Closes the flank of a roller deck, in front of its beams and load stop. Lengths are from the vehicle's middle, heights from the floor.

- Seats: three steel faces 896 mm from the centreline, with M6 threads at 0 and ± 520 mm, 365 mm high.
- Flank limit: 905 mm from the centreline, screw heads included.
- Below: a body rail, top at 200 mm.
- Ends: above 330 mm, steel plates start at 815 mm. Below that the way is free to 920 mm.
- Above: containers cross at 508 mm; the walkway behind is at 490 mm and ends 880 mm from the centreline. A 15 x 15 x 2 mm aluminium angle, glued behind the cover's top edge, closes the gap to 1 mm.
- Behind: the cross frames' end edges, at 808 to 823 mm, stand 890 mm from the centreline.
- Load: people lean on it; docks may scrape it.
- It comes off for service.
- 50 a year.

A flat sheet closes the whole flank. It is 4 mm 5052 aluminium, so its face lies 900 mm out and the button heads stay within the limit.

The outline is wide below and narrower above. Up to 326 mm it runs 902 mm each way from the middle; above that it steps in to 813 mm, 2 mm short of the steel plates. It starts 3 mm over the body rail and ends at 490 mm, level with the walkway and 18 mm under a passing container.

Three 7 mm holes pass the M6 screws with 0.5 mm of play each way. That is too little for seats welded 520 mm apart by measure, which may stand 2 mm off. The outer two must therefore be welded on while a bar, drilled at the cover's pitch, is screwed to all three. Beyond the outer screws the sheet is free for 382 mm and would give under a leaning person. There it needs only 6 mm to reach the frame's edge, which then backs it.

It is laser-cut with 2 mm corners, its edges are broken on the router, and it is anodised.

CAD program (FreeCAD, mm):

```python
"""Side cover. x is the length from the vehicle's middle and y the height from the floor; the sheet's back, 896 from the centreline, lies on z = 0."""

import FreeCAD as App
import Part
from FreeCAD import Vector

BAY = 920  # the end bays begin here
COVER_T = 4
COVER_TOP = 490
COVER_LOW = 203
COVER_SCREW_YS = (-520, 0, 520)
COVER_SCREW_Z = 365
FRAME_END_Y = 815
FRAME_END_LOW = 330


def mirrored(half):
    """A closed outline from its right half."""
    return [*half, *[(-x, y) for x, y in reversed(half)]]


def plate(outline, thick, radius, rounds):
    """A flat piece on z = 0. rounds: (x, y, d) are cut with the outline."""
    points = [Vector(x, y, 0) for x, y in outline]
    flat = Part.Face(Part.makePolygon(points + points[:1]))
    part = flat.extrude(Vector(0, 0, thick))
    corners = [e for e in part.Edges if e.BoundBox.ZLength > thick / 2]
    part = part.makeFillet(radius, corners)
    for x, y, d in rounds:
        part = part.cut(Part.makeCylinder(d / 2, thick + 2, Vector(x, y, -1)))
    return part


end, notch, low = BAY - 18, FRAME_END_Y - 2, FRAME_END_LOW - 4

result = plate(mirrored([(end, COVER_LOW), (end, low), (notch, low), (notch, COVER_TOP)]), COVER_T, radius=2, rounds=[(y, COVER_SCREW_Z, 7) for y in COVER_SCREW_YS])
Part.show(result)
```
